- Locks a drone's folding leg. The pin crosses the leg's fork and drops into a notch in the fixed hinge; a thumb or finger slides it out to fold the leg.
- Fork: 24 mm wide, with a slot 5 mm wide through both ears. A hinge tongue 10 mm wide stands in its middle, in a 10.2 mm gap.
- The notch has a flank of 5°, on which the pin wedges each time.
- A spring plunger is joined to the pin's middle by a 2 mm spring pin, square to the pin's axis.
- One end must offer a button to push. The other end takes a loose ring, 3.2 mm bore and 1.5 mm thick, and an M3 lock nut 4 mm high.
- Heavy landing: 990 N from the tongue, across the pin.
- Mud and rain. 240 a year.

The pin is a short beam loaded in its middle. With the load spread over tongue and ears, the bending moment is about 3,000 N mm. With the 2 mm cross hole that gives some 280 MPa, enough to bend soft stainless steel.

So I turn it from 420 stainless steel, harden it to 46 HRC and grind the shank. The hard surface also resists wear on the wedge flank.

- Shank: 4.96 mm, to slide in the 5 mm slots, and 24.4 mm long, so neither button rubs on the fork.
- Button: 8 mm across and 3 mm high, domed for the finger, in one piece with the shank.
- Far end: an M3 stud 6.5 mm long takes ring and nut with 1 mm to spare. The pin can thus be threaded through the fork from one side.
- Cross hole: in the middle, drilled before hardening.

The part in build123d (millimetres):

```python
"""Lock pin. The button stands on z = 0; a ring and a lock nut on the stud are the second button."""

from build123d import *

M3 = 3
FORK_D = 24
LOCK_D = 5
BUTTON_D = 8
BUTTON_H = 3
BUTTON_R = 5
LOCK_PIN_D = LOCK_D - 0.04
LOCK_L = FORK_D + 0.4
LOCK_STUD = 6.5
SPRING_PIN_D = 2

r, stud = LOCK_PIN_D / 2, -LOCK_L - LOCK_STUD
with BuildPart() as pin:
    with BuildSketch(Plane.XZ):
        with BuildLine():
            Polyline((0, BUTTON_H), (0, stud), (M3 / 2 - 0.4, stud), (M3 / 2, stud + 0.4), (M3 / 2, -LOCK_L), (r, -LOCK_L), (r, 0), (BUTTON_D / 2, 0), (BUTTON_D / 2, 1))
            RadiusArc((BUTTON_D / 2, 1), (0, BUTTON_H), -BUTTON_R)
        make_face()
    revolve(axis=Axis.Z)
    with Locations(Plane((0, 0, -LOCK_L / 2), z_dir=(0, 1, 0))):
        Hole(SPRING_PIN_D / 2, LOCK_D)

result = pin.part
```
